Spreads flame under one half of a griddle plate, 303 × 533 mm. Datum: shoulder of the gas mixer, on its axis; y rearward, z up.

- Mixer: spigot 28.5 mm in diameter, 8 mm long, entering at y = 0. It delivers 8.8 kW of natural gas with air.
- Plate: underside at z = 76, from y = -27 to 506.
- Heat wall: rear face at y = -8.8. A 1.2 mm end plate, screwed to it, closes the tube's far end at y = -7.6.
- Rear wall: y = 505.
- Pilot jets: at x = 25.5 and 99.5, y = 44, z = 3, pointing away from each other.
- Sensor guard: a V under the plate, centred on x = 62.5, 25 mm to each side at the top, y = 10 to 320. Flames must miss the V; its flat flanges, 42 mm to each side, lie on the plate and may be heated.
- Support: a ledge at y = 335, top at z = -16.
- Works at about 400 °C.
- 4,000 a year.

One inlet has to feed flame on both sides of the sensor, so the tube is a U with legs 125 mm apart. Each pilot jet then faces one leg. I use 32 × 1.5 mm stainless 430, which resists scaling at 400 °C. The bow's radius of 62.5 mm, about two diameters, bends without wrinkling.

There are 160 ports of 2.5 mm: 8,800 / 785 = 11.2 W/mm². Each leg has two rows, 10 mm apart along it, merging into one toward the bow. The outer row leans 40° from upright, the inner only 20°. An inner flame therefore aims at the plate 28 mm inside the leg's axis, while the guard's V starts at 38 mm.

At y = 44 four extra ports on each leg join the rows, so its jet lights both. Two of them lean 40° and 60° inward, toward the guard; whether their flames miss it is to be tested.

The ports are drilled after bending and so stay round. Both legs lie loose on the ledge, free to grow by about 2 mm.

The part in CadQuery (millimetres):

```python
"""Burner tube. The brief's y = 0 lies at y = 166 here; x and z are the same."""

import cadquery as cq

T = 1.2
KNOB_X = (-192, 67)
SHIELD_Y = 156
BURNER_D = 32
BURNER_WALL = 1.5
BOW_Y = 565
SPAN = -KNOB_X[0] - KNOB_X[1]  # two such burners lie side by side, their four legs symmetric under the plate
PORT_D, PORT_PITCH, PORT_Y, ROWS_END, BOW_PORTS = 2.5, 10, 210, 510, 20
ROWS = (20, -40)  # degrees from upright toward the middle of the U; the inner flames pass beside the sensor guard
CARRY_OVER = (60, 40, 0, -20)  # ports that lead the pilot's flame to both rows of each leg
VENTURI_Y = 84
VENTURI_L = 90
VENTURI_IN = 8
TUBE_Y, DEAD_Y = VENTURI_Y + VENTURI_L - VENTURI_IN, SHIELD_Y + 2 * T
DOWN = (0, 0, -1)
REAR = (0, 1, 0)


def pierce(body, places, d):
    """Round holes through the sheet at the given places."""
    return body.cut(cq.Workplane("XY").pushPoints(places).cylinder(10, d / 2, combine=False))


def leg_ports():
    """The flame ports of one leg as (y, angle): two rows that are linked at the pilot, then one on top toward the bow."""
    rows = [(y, angle) for y in range(PORT_Y, ROWS_END, PORT_PITCH) for angle in ROWS]
    return [(PORT_Y, angle) for angle in CARRY_OVER] + rows + [(y, 0) for y in range(ROWS_END, BOW_Y, PORT_PITCH)]


def burner_ports():
    """All ports of the U: places on the tube's skin, z pointing out."""
    ports = [
        cq.Location((x, y, 0), (0, 1, 0), inward * angle)
        for x, inward in ((0, 1), (SPAN, -1))
        for y, angle in leg_ports()
    ]
    ports += [
        cq.Location((SPAN / 2, BOW_Y, 0), (0, 0, 1), 180 * (i + 0.5) / BOW_PORTS) * cq.Location((SPAN / 2, 0, 0))
        for i in range(BOW_PORTS)
    ]
    return [port * cq.Location((0, 0, BURNER_D / 2)) for port in ports]


path = (
    cq.Workplane("XY")
    .moveTo(0, TUBE_Y)
    .lineTo(0, BOW_Y)
    .threePointArc((SPAN / 2, BOW_Y + SPAN / 2), (SPAN, BOW_Y))
    .lineTo(SPAN, DEAD_Y)
)
tube = (
    cq.Workplane(cq.Plane(origin=(0, TUBE_Y, 0), xDir=DOWN, normal=REAR))
    .circle(BURNER_D / 2)
    .circle(BURNER_D / 2 - BURNER_WALL)
    .sweep(path)
)

result = pierce(tube, burner_ports(), PORT_D)
```
